The moving block of a twin-needle welding head is driven down by an air cylinder and must carry two sprung plungers. From the cylinder's axis, y to the rear, two fixed 10 mm guide rods stand at x ±17, y 26, in ball bushings 19 x 55 mm. The 8 mm plungers stand at x ±16, y -32, in bushings 15 x 24 mm. Above each come a 10 mm high collar, an 11 mm spring fitted at 30 mm, and a knob with an M14 x 1 thread. A slot switch, 13.4 x 6 x 12 mm, watches each collar. The cylinder pushes through a relief spring, 18 mm across and 64 mm long, under a 22 mm washer that may sink 20 mm; a 6 x 70 mm shoulder screw with a 10 mm head lifts the block. The needles, at y -51.5, push up with 128 N. A 3 mm plate under the block keeps all four bushings in, on two M4 screws at x ±20, y 0. On each side a front cover takes two M3 screws at y -8, 13 and 73 mm above the block's underside, and a finger guard two at y 8, 8 and 34 mm above it. Each switch hangs on two M3 screws, 8 mm apart and 49.5 mm above the underside, and on both sides leads run from the switches up through the block's top. Make 200 a year.

Everything that moves meets in this block, so I make it in one piece: 58 x 81.5 x 84 mm of 6061-T6, milled from solid. All four bushing seats open downward and are bored in one set-up, which keeps plungers and guides parallel.

The needles' 128 N, 51.5 mm ahead of the cylinder, makes 6.6 N·m. Over the 55 mm bushings that is about 120 N at their ends, shared by two.

A window, 38 mm high and 30 mm deep, runs across the front. Collars and switches go in through it; the 11 mm springs drop in from above, through the knobs' threads. The 26 mm below it holds the plunger bushings, and the 20 mm above it gives the knobs their thread.

The relief spring stands in a 19 mm bore, 66 mm deep. The bore's mouth is widened to 24 mm for 22 mm, so the washer can sink its 20 mm. Below the spring a 4 mm web takes the shoulder screw's head. The screw has 1 mm of play there, so the cylinder and the guides needn't line up exactly.

The model, in build123d:

```python
"""Ram. The window across its front holds the collars, springs and firing switches; the bore in its middle holds the relief spring."""

import math
from typing import NamedTuple
from build123d import *

UP = (0, 0, 1)
DOWN = (0, 0, -1)
FRONT = (0, -1, 0)
SIDES = (-1, 1)
HANGING = (Align.CENTER, Align.CENTER, Align.MAX)
PITCH = {3: 0.5, 4: 0.7, 5: 0.8, 6: 1, 8: 1.25, 10: 1.5, 14: 1}
TAP_DRILL = {3: 2.5, 4: 3.3, 5: 4.2, 6: 5, 8: 6.8, 10: 8.5, 14: 13}
LEAD_IN = 0.5
SLIP = 0.03
POINT = 118


class Holes(NamedTuple):
    """Like holes in one face: out is the face's normal, at are the mouths."""
    out: tuple
    at: list
    d: float
    depth: float
    kind: str = "drill"  # drill, flat, tap, ream or bore
    through: bool = True
    cbore: tuple = (0, 0)
    fine: float = 0  # the pitch of a fine thread

    @property
    def pitch(self):
        return self.fine or PITCH.get(self.d, 0)

    @property
    def core(self):
        return self.d - self.fine if self.fine else TAP_DRILL.get(self.d)

    @property
    def drill_depth(self):
        return self.depth + (0 if self.through else {"tap": 3 * self.pitch, "ream": 1}.get(self.kind, 0))


def tapped(m, out, at, depth, through=False):
    return Holes(out, at, m, depth, "tap", through)


LM10 = (10, 19, 55)
LM8 = (8, 15, 24)
GUIDE_D, GUIDE_X, GUIDE_Y = 10, 17, 26
STROKE = 20
RAM_W = 58
RAM_H = 84
RAM_FRONT = -44
RAM_BACK = 37.5
RAM_R = 1.5
WINDOW, WINDOW_BACK, LEAD_WAY = (26, 64), -14, (24.5, -17.5)
RELIEF_D = 18
RELIEF_L = 64
RELIEF_WASHER = (6.6, 22, 2)
SHOULDER = (6, 70)
SHOULDER_HEAD = (10, 4.5)
ROD_SCREW_Z, RELIEF_Z = RAM_H - SHOULDER[1], RAM_H - RELIEF_WASHER[2] - RELIEF_L
BUSH_SCREW_X = 20
COVER_SCREW_Y = -8
COVER_SCREW_Z = (13, 73)
GUARD_SCREW_Y = 8
GUARD_SCREW_Z = (8, 34)
PLUNGER_D = 8
PLUNGER_X = 16
PLUNGER_Y = -32
SWITCH_Z = 40.5
SWITCH_HOLE = (4, 9)
FORCE_THREAD = 14
RAM_GUIDES = Holes(DOWN, [(s * GUIDE_X, GUIDE_Y, 0) for s in SIDES], LM10[1] + SLIP, LM10[2], "bore", False)
RAM_PLUNGERS = Holes(DOWN, [(s * PLUNGER_X, PLUNGER_Y, 0) for s in SIDES], LM8[1] + SLIP, LM8[2], "bore", False)
RAM_PLATE = tapped(4, DOWN, [(s * BUSH_SCREW_X, 0, 0) for s in SIDES], 9)
RAM_SWITCHES = tapped(3, FRONT, [(s * PLUNGER_X + a * SWITCH_HOLE[0], WINDOW_BACK, SWITCH_Z + SWITCH_HOLE[1]) for s in SIDES for a in SIDES], 7)
RAM_COVER = [tapped(3, (s, 0, 0), [(s * RAM_W / 2, COVER_SCREW_Y, z) for z in COVER_SCREW_Z], 7) for s in SIDES]
RAM_GUARDS = [tapped(3, (s, 0, 0), [(s * RAM_W / 2, GUARD_SCREW_Y, z) for z in GUARD_SCREW_Z], 7) for s in SIDES]
RAM_LEAD_WAY = Holes(UP, [(s * LEAD_WAY[0], LEAD_WAY[1], RAM_H) for s in SIDES], 6, RAM_H - WINDOW[1])
RAM_HOLES = [RAM_GUIDES, RAM_PLUNGERS, RAM_PLATE, RAM_SWITCHES, *RAM_COVER, *RAM_GUARDS, RAM_LEAD_WAY,
             Holes(DOWN, RAM_PLUNGERS.at, PLUNGER_D + 1, WINDOW[0]),
             Holes(DOWN, [(0, 0, 0)], SHOULDER[0] + 1, RELIEF_Z, cbore=(SHOULDER_HEAD[0] + 1.5, ROD_SCREW_Z)),  # the play makes it a floating joint
             Holes(UP, [(0, 0, RAM_H)], RELIEF_D + 1, RAM_H - RELIEF_Z, "flat", False, (RELIEF_WASHER[1] + 2, RELIEF_WASHER[2] + STROKE)),
             Holes(UP, [(s * GUIDE_X, GUIDE_Y, RAM_H) for s in SIDES], GUIDE_D + 2, RAM_H - LM10[2]),
             tapped(FORCE_THREAD, UP, [(s * PLUNGER_X, PLUNGER_Y, RAM_H) for s in SIDES], RAM_H - WINDOW[1], True)]


def facing(at, out):
    return Plane(origin=at, z_dir=out).location


def pierce(*tables):
    """Cuts the holes into the part that is being built."""
    for h in tables:
        mouths = [facing(p, h.out) for p in h.at]
        small = {"tap": h.core, "ream": round(h.d) - 0.2}.get(h.kind, h.d)
        with Locations(*mouths):
            Cylinder(h.d / 2, h.depth, align=HANGING, mode=Mode.SUBTRACT)
            if h.cbore[0]:
                Cylinder(h.cbore[0] / 2, h.cbore[1], align=HANGING, mode=Mode.SUBTRACT)
            if h.kind in ("ream", "bore"):
                Cone(h.d / 2, h.d / 2 + LEAD_IN, LEAD_IN, align=HANGING, mode=Mode.SUBTRACT)
            if h.drill_depth > h.depth:
                Cylinder(small / 2, h.drill_depth, align=HANGING, mode=Mode.SUBTRACT)
        if not h.through and h.kind in ("drill", "tap", "ream"):
            with Locations(*[m * Pos(Z=-h.drill_depth) for m in mouths]):
                Cone(0, small / 2, small / 2 / math.tan(math.radians(POINT / 2)), align=HANGING, mode=Mode.SUBTRACT)


def slab(x0, x1, y0, y1, z0, z1, mode=Mode.ADD):
    with Locations(((x0 + x1) / 2, (y0 + y1) / 2, (z0 + z1) / 2)):
        Box(abs(x1 - x0), abs(y1 - y0), abs(z1 - z0), mode=mode)


def outline(corners, plane=Plane.XY):
    """A sketch through corners (u, v) or (u, v, radius)."""
    points = [c[:2] for c in corners]
    turn = sum(a[0] * b[1] - a[1] * b[0] for a, b in zip(points, points[1:] + points[:1]))
    with BuildSketch(plane) as s:
        Polygon(*(points if turn > 0 else points[::-1]), align=None)
        for c in corners:
            if len(c) > 2:
                fillet(s.vertices().sort_by_distance((c[0], c[1], 0))[0], c[2])
    return s.sketch


def oblong(u0, u1, v0, v1, r=0):
    return [(u, v, r) if r else (u, v) for u, v in ((u0, v0), (u1, v0), (u1, v1), (u0, v1))]


RAM_OUTLINE = oblong(-RAM_W / 2, RAM_W / 2, RAM_FRONT, RAM_BACK, RAM_R)

with BuildPart() as p:
    extrude(outline(RAM_OUTLINE), RAM_H, dir=UP)
    slab(-RAM_W / 2, RAM_W / 2, RAM_FRONT, WINDOW_BACK, *WINDOW, Mode.SUBTRACT)
    pierce(*RAM_HOLES)

result = p.part
```
